- Slides in a tube and draws back the push rod that shuts a robot's claw. The rod must be free to spin.
- Datum, claw shut: the front face of the rod's thrust bearing; distances run backward.
- Tube: aluminium, 22 mm bore, clear to 47.
- Drive screw: M8 × 1.25, steel, its tip at 17.5. It turns with up to 1.5 N m.
- Rod: 8 mm, comes from the front and ends at 15. On it sit the bearing, 16 mm across and 5 thick, and a round lock nut, 16 across and 9 long, which a fitter must reach from the side.
- A fixed pin in the tube, 3.5 mm across, stands 2.7 mm into the bore at 20.5. It is the point of a guide screw, put in through the tube's wall after the nut.
- Travel: 12 mm forward. Ahead of the datum 3.7 mm are free, up to a shoulder on the rod, 10 mm across, by which the nut pushes the claw open. With the claw wide open, the spindle that turns the hand stands 4.5 mm ahead of the bearing's front face, and the nut must not touch it.
- Pull: 1,740 N.
- Greased; 30 a year.

It slides on steel threads under load and in an aluminium bore, so it is phosphor bronze, turned to 21.92 mm for an easy fit.

The bearing and lock nut can't pass through the front hole, so a window 17.2 wide and 15.5 long is milled across. They go in from the side, and the lock nut can be held there. The front wall is 3.5 mm thick with an 8.2 mm hole for the rod, and it pushes the bearing back. To open the claw, it pushes on the rod's shoulder, 0.2 mm ahead of it. Two webs beside the window carry the pull: 1,740 N over 44 mm² is 40 MPa. The front wall is loaded harder, since it bends between them: 870 N a side, about 6 mm from each web, on a section modulus of 28 mm³ at the hole is up to 190 MPa. Drawn phosphor bronze yields near 300 MPa, cast at as little as 130, so the nut is turned from drawn bar. The window's front corners are relieved, so the bearing lies flat.

Behind the window are 26 mm of M8 thread, enough to leave 12 mm in mesh with the claw wide open. A groove 3.6 wide and about 3 deep runs along the fixed pin, 1 mm longer than the travel, and keeps the nut from turning. It leaves 4 mm of bronze over the thread.

CAD program (OpenSCAD, mm):

```openscad
// Grip nut, with the claw shut: z runs forward, and the brief's datum lies at z = -0.5.

$fn = 96;

JAW_MODULE = 2;
JAW_TEETH = 18;
JAW_OPEN = 38;
GRIP_BORE = 22;
GRIP_NUT_X = [-42, 3];
GUIDE_X = -21;
GRIP_TRAVEL = JAW_OPEN * PI / 180 * JAW_MODULE * JAW_TEETH / 2;
SIDES = [-1, 1];

SWIVEL = [8, 16, 5];
SWIVEL_X = -0.5;
SWIVEL_WINDOW = [17.2, 15.5];
GUIDE_GROOVE = [3.6, 3];

back = SWIVEL_X - SWIVEL_WINDOW[1];
eps = 0.01;

// A cylinder from z0 to z1, with a lead-in chamfer at both ends.
module turned(d, z0, z1, lead = 0.4) {
    r = d / 2;
    rotate_extrude()
        polygon([
            [0, z0], [r - lead, z0], [r, z0 + lead],
            [r, z1 - lead], [r - lead, z1], [0, z1]
        ]);
}

// A rectangle between two corners, with rounded corners.
module rounded(x0, x1, y0, y1, radius) {
    offset(r = radius)
        translate([x0 + radius, y0 + radius])
            square([x1 - x0 - 2 * radius, y1 - y0 - 2 * radius]);
}

// The window's outline: y across, z up.
module window() {
    rounded(-SWIVEL_WINDOW[0] / 2, SWIVEL_WINDOW[0] / 2, back, SWIVEL_X, 1.6);
    for (s = SIDES) {  // the front corners are relieved, so that the bearing lies flat
        y = s * (SWIVEL_WINDOW[0] / 2 - 1.6);
        rounded(y - 1.6, y + 1.6, SWIVEL_X - 4, SWIVEL_X + 0.5, 1.55);
    }
}

difference() {
    turned(GRIP_BORE - 0.08, GRIP_NUT_X[0], GRIP_NUT_X[1]);

    // the push rod's bearing and lock nut lie in its window
    rotate([90, 0, 90])
        linear_extrude(2 * GRIP_BORE, center = true)
            window();

    // M8 thread at its major diameter
    translate([0, 0, GRIP_NUT_X[0] - eps])
        cylinder(d = 8, h = back - GRIP_NUT_X[0] + 2 * eps);

    // the swivel's neck
    translate([0, 0, SWIVEL_X - eps])
        cylinder(d = SWIVEL[0] + 0.2, h = GRIP_NUT_X[1] - SWIVEL_X + 2 * eps);

    // the guide screw's point runs in this groove, and keeps the nut from turning
    translate([GRIP_BORE / 2 - GUIDE_GROOVE[1], 0, GUIDE_X - GRIP_TRAVEL / 2])
        rotate([90, 0, 90])
            linear_extrude(GUIDE_GROOVE[1] + eps)
                hull()
                    for (s = SIDES)
                        translate([0, s * (GRIP_TRAVEL + 1) / 2])
                            circle(d = GUIDE_GROOVE[0]);
}
```
